A robot's eye, 26 mm across, has to glance 30° to each side about an upright axis through its centre, which is the datum. It hangs on a carrier: an arm 5 mm wide comes in from behind, 2 to 5 mm above the centre, and ends in a 7 mm boss, whose top lies 8 mm above the centre, bored for a 3 mm pin that turns in it. Inside sits a camera, 4.5 mm across and 8 long, put in from behind until its face lies 12.5 mm ahead of the centre; its 1.5 mm lead should leave through the centre, so that it only bends. A separate iris, 12 mm across, fills the front round the camera, which looks out through a bore in its middle. The eyelid's inside has a radius of 13.5. A tie bar moves the eye, on a thread-forming 2 mm screw 14 mm behind the axis, against a face 7.5 mm below the centre, with up to 13 N. A hundred a year.

A smooth visible ball with a crowded inside calls for resin printing: the surface is fine enough to sit 0.5 mm under the lid, and all pockets come with the print.

The ball is cut flat 5 mm behind its centre, which opens it for arm, camera and lead. The arm's pocket is 15 mm wide, so the 5 mm arm stays clear at 30° of glance; arm and boss have 0.3 mm above and below. The pin is glued into a 3.1 mm hole above the boss and turns in the carrier.

A 4.6 mm bore runs through to the front for the camera, and at its front end a 12.1 mm seat takes the iris, which surrounds the camera's first 2.5 mm. So the camera's back stays 1 mm clear of the boss. Behind the camera the lead's way widens like a funnel, so the lead isn't pinched at either end of the glance.

A lever, 5.5 mm wide and 5.3 mm thick, grows out of the back below the lead, with a 1.6 mm hole for the tie bar's screw.

The model, in CadQuery:

```python
"""Eyeball."""

import cadquery as cq

GLUE_GAP = 0.1
EYE_D = 26
IRIS_D = 12
ARM_R = 14
EYE_BACK = 5
EYE_PIN = (3, 10)
EYE_ARM = (2, 5)
EYE_BOSS = (7, 8)
EYE_LEAD = 1.5
PRINT_GAP = 0.3  # on each side of a printed piece that slides or swings between two others
LEVER_Z = -7.5
EYE_CAMERA = (4.5, 8)

IRIS_SEAT = -10

eye = cq.Workplane("XZ").sphere(EYE_D / 2)
eye = eye.cut(cq.Workplane(origin=(0, EYE_BACK, 0)).box(40, 20 - EYE_BACK, 40, centered=(True, False, True)))

lever = (
    cq.Workplane("XY", origin=(0, (ARM_R + 4) / 2, LEVER_Z))
    .slot2D(ARM_R - 4 + 5.5, 5.5, 90)
    .extrude(5.3)
)
eye = eye.union(lever)

# for the carrier's arm and boss
room, low = EYE_BOSS[0] / 2 + PRINT_GAP, EYE_ARM[0] - PRINT_GAP
arm = cq.Workplane(origin=(0, -2, low)).box(15, 12, EYE_ARM[1] + PRINT_GAP - low, centered=(True, False, False))
boss = cq.Workplane(origin=(0, -room, low)).box(
    2 * room, 10 + room, EYE_BOSS[1] + PRINT_GAP - low, centered=(True, False, False)
)
eye = eye.cut(arm).cut(boss)

# the camera goes in from behind; its lead leaves through the eye's middle, by a mouth that widens for the glance
camera = cq.Workplane("XZ", origin=(0, EYE_BACK, 0)).circle((EYE_CAMERA[0] + 0.1) / 2).extrude(EYE_BACK + 20)
mouth = (
    cq.Workplane("XY", origin=(0, 0, -EYE_LEAD))
    .polyline([(2, -2.5), (3.2, 1), (7, EYE_BACK + 0.5), (-7, EYE_BACK + 0.5), (-3.2, 1), (-2, -2.5)])
    .close()
    .extrude(low + 1 + EYE_LEAD)
)
eye = eye.cut(camera).cut(mouth)

iris = cq.Workplane("XZ", origin=(0, IRIS_SEAT, 0)).circle((IRIS_D + 0.1) / 2).extrude(20 + IRIS_SEAT)
pin = cq.Workplane("XY", origin=(0, 0, EYE_BOSS[1])).circle((EYE_PIN[0] + GLUE_GAP) / 2).extrude(20 - EYE_BOSS[1])
lever_hole = cq.Workplane("XY", origin=(0, ARM_R, -10)).circle(1.6 / 2).extrude(10)
eye = eye.cut(iris).cut(pin).cut(lever_hole)

result = eye
```
